This enclosure sits on the right side of the drain machine's motor and holds its mains controls. Build 2,000 a year.

Datum: the centre of the motor's flat pad, 102 mm long (x, forward) by 80 mm high (y, up); z points outward. The pad has M5 threads at (-36, 22) and (36, -18) and a central hole for the leads, which need a grommet in a 12 mm hole. A cart tube passes at z = 68, so box and lid must stay below that.

It takes a toggle switch (M12 bush, 29 × 19 mm, 28 mm deep), an air-operated switch (M12, 28 mm across, 33 mm deep), a fuse holder (12 mm, 36 mm deep), an M16 cord gland and an M4 earth screw. The outer side is closed by a lid with two M4 screws, at x = 0 in the top and bottom walls, z = 53.

It will be splashed, and must be earthed.

A folded steel tray, open outward, can be earthed and needs no mould. It is 1.5 mm DC01, laser cut, folded with the short walls first and powder coated black. It covers the pad, 102 × 80 mm, and is 60 mm deep, which leaves 8 mm for the lid below the tube. As folded, the corners are not watertight: each keeps a 0.3 mm slit and, at the floor, a relief 3 mm wide and 4.5 mm high. After coating, each gets a bead of polyurethane sealant inside, over its full height, which also fills the relief.

The toggle goes in the top wall, where the hand finds it. Splashes land there too, so it gets an M12 sealing boot. The boot seals on the toggle's guard, so the guard is bedded on the wall in the same sealant. Gland, air switch and fuse holder go in the bottom wall, so water runs away from the cord and hose. The toggle sits at z = 29 and the air switch at z = 38, 12 mm further back. Their terminals stay 17 mm apart in height, with room for wires.

The earth screw has its own 4.5 mm hole in the front wall. The powder coat insulates it, so serrated washers on both faces of the wall cut through to the steel. The floor has two 5.5 mm holes for the pad's screws and the 12 mm lead hole. The lid's screws need more thread than 1.5 mm of sheet gives, so those holes are 5.4 mm, for clinch nuts.

The part in CadQuery (millimetres):

```python
"""Switch box. BACK is its top wall, FRONT its bottom wall and END its front wall."""

import cadquery as cq

M4_CLEAR = 4.5
M5_CLEAR = 5.5
CLINCH = {4: (7.9, 5.4), 5: (8.7, 6.4)}  # body and hole of self-clinching nuts
BOX_L = 102
BOX_W = 80
BOX_H = 60
BOX_T = 1.5
BOX_SCREWS = [(-36, 22), (36, -18)]
LID_SCREW_Z = BOX_H - 7
TOGGLE_Z = 29
TOGGLE_HOLE = 12.2
GLAND_AT, AIR_AT, FUSE_AT, EARTH_AT, LEAD_HOLE = (24, 17), (-12, 38), (-36, 17), (2, 38), 12
LOW = (True, True, False)


def channel(wide, high, long, t, r):
    """A folded U along y, its web's underside on z = 0."""
    outside = cq.Workplane().box(wide, long, high, centered=LOW).edges("|Y and <Z").fillet(r + t)
    inside = cq.Workplane().box(wide - 2 * t, long, high, centered=LOW).edges("|Y and <Z").fillet(r)
    return outside.cut(inside.translate((0, 0, t)))


def tray(long, wide, high):
    pan = cq.Workplane()
    for turn, (a, b) in ((0, (long, wide)), (90, (wide, long))):
        walls = (
            cq.Workplane(origin=(0, 0, 3 * BOX_T))
            .rarray(a - BOX_T, 1, 2, 1)
            .box(BOX_T, b - 2 * BOX_T - 0.4, high - 3 * BOX_T, centered=LOW)  # closes the corners but for a slit, which is sealed after coating
        )
        folded = channel(a, high, b - 4 * BOX_T, BOX_T, BOX_T).union(walls)
        folded = folded.rotate((0, 0, 0), (0, 0, 1), turn)
        pan = folded if turn == 0 else pan.union(folded)
    return pan


BACK = cq.Workplane("XZ", origin=(0, BOX_W / 2, 0))
FRONT = cq.Workplane("XZ", origin=(0, -BOX_W / 2, 0))
END = cq.Workplane("YZ", origin=(BOX_L / 2, 0, 0))

result = (
    tray(BOX_L, BOX_W, BOX_H)
    .copyWorkplane(BACK)
    .pushPoints([(0, TOGGLE_Z)])
    .circle(TOGGLE_HOLE / 2)
    .cutBlind(5)
    .copyWorkplane(FRONT)
    .pushPoints([GLAND_AT])
    .circle(16.2 / 2)
    .cutBlind(-5)
    .copyWorkplane(FRONT)
    .pushPoints([AIR_AT, FUSE_AT])
    .circle(12.2 / 2)
    .cutBlind(-5)
    .copyWorkplane(END)
    .pushPoints([EARTH_AT])
    .circle(M4_CLEAR / 2)
    .cutBlind(-5)
    .copyWorkplane(cq.Workplane("XZ"))
    .pushPoints([(0, LID_SCREW_Z)])
    .circle(CLINCH[4][1] / 2)
    .cutBlind(BOX_W, both=True)
    .copyWorkplane(cq.Workplane("XY"))
    .pushPoints(BOX_SCREWS)
    .circle(M5_CLEAR / 2)
    .cutBlind(5)
    .copyWorkplane(cq.Workplane("XY"))
    .circle(LEAD_HOLE / 2)
    .cutBlind(5)
)
```
